- Turned by a knob, it presses down a ledge on a gel-casting clamp and must stay put when let go. Wet friction is 0.2.
- Datum: the inner end of the knob's 16 mm shaft.
- The shaft goes first through its 16.3 mm bearing, 7.5 to 21 mm outside the datum. Its end has a 10.2 mm socket, 5.1 mm deep, with a flat 3.1 mm from the axis, opposite the lever. A 3.2 mm hole enters it from a screw seat 7.5 mm outside.
- Ledge: 21.4 mm below the axis for a 1.0 mm gel, 16.7 mm for 1.5 mm; thin stacks sit lower. It spans 3.9 to 9.3 mm inside (3.4 to 8.8 for 1.5 mm) and falls outward at 0.6° from a wall.
- The shaft slides out 7.5 mm to free the ledge.
- Load: 33 N, torque 455 N mm.
- Buffer, detergent, 4 to 40 °C. 10,000 yearly.

An eccentric disc serves both ledge heights. It is 38 mm across with a 6 mm throw, so its reach varies by 12 mm: 4.8 mm between the settings, 3.5 mm for thin stacks and the rest to slide in over the higher ledge.

On a 1.5 mm gel the load acts 5.6 mm off the axis. Rim and overhung shaft resist with about (17 + 3 x 8) x 0.2 = 8 mm, so friction should hold it.

At 8.5 mm thick, the disc clears the wall by 0.3 mm on a 1.5 mm gel.

It is moulded in ABS, cored to about 3 mm, since a solid disc would sink. The rim's 0.6° draft matches the ledge's slope.

The disc can't pass the bearing, so it joins the shaft from inside. A 10 mm stub with one flat fits only with the lobe toward the lever. A 2.3 mm pilot takes a 2.9 x 9.5 tapping screw, driven through the shaft.

CAD program (FreeCAD, mm):

```python
"""Cam. z = 0 bears on the knob's shaft; the lobe points along +x, as the lever does."""

import math

import FreeCAD as App
import Part
from FreeCAD import Vector

DRAFT, FINE_DRAFT = 1, 0.6
CAM_D = 38
CAM_THROW = 6
CAM_T = 8.5
CAM_WALL = 3
STUB_D = 10
STUB_FLAT = 3
STUB_L = 5
PILOT_D = 2.3


def drafted_disc(radius, height, draft, base, direction):
    """A disc that narrows by the draft angle along its direction."""
    end_radius = radius - height * math.tan(math.radians(draft))
    return Part.makeCone(radius, end_radius, height, base, direction)


up, down = Vector(0, 0, 1), Vector(0, 0, -1)

stub = drafted_disc(STUB_D / 2, STUB_L, FINE_DRAFT, Vector(0, 0, 0), up)
flat_top = -STUB_FLAT + STUB_L * math.tan(math.radians(FINE_DRAFT))
flat = Part.Face(Part.makePolygon([
    Vector(-STUB_D, -STUB_D, 0),
    Vector(-STUB_FLAT, -STUB_D, 0),
    Vector(flat_top, -STUB_D, STUB_L),
    Vector(-STUB_D, -STUB_D, STUB_L),
    Vector(-STUB_D, -STUB_D, 0),
]))
stub = stub.cut(flat.extrude(Vector(0, 2 * STUB_D, 0)))

cam = drafted_disc(CAM_D / 2, CAM_T, FINE_DRAFT, Vector(CAM_THROW, 0, 0), down)
pocket = drafted_disc(CAM_D / 2 - CAM_WALL, CAM_T, -DRAFT, Vector(CAM_THROW, 0, -CAM_WALL), down)
cam = cam.cut(pocket).fuse(stub).removeSplitter()
cam = cam.cut(Part.makeCylinder(PILOT_D / 2, CAM_T + 2 * STUB_L, Vector(0, 0, -CAM_T)))

result = cam
Part.show(result)
```
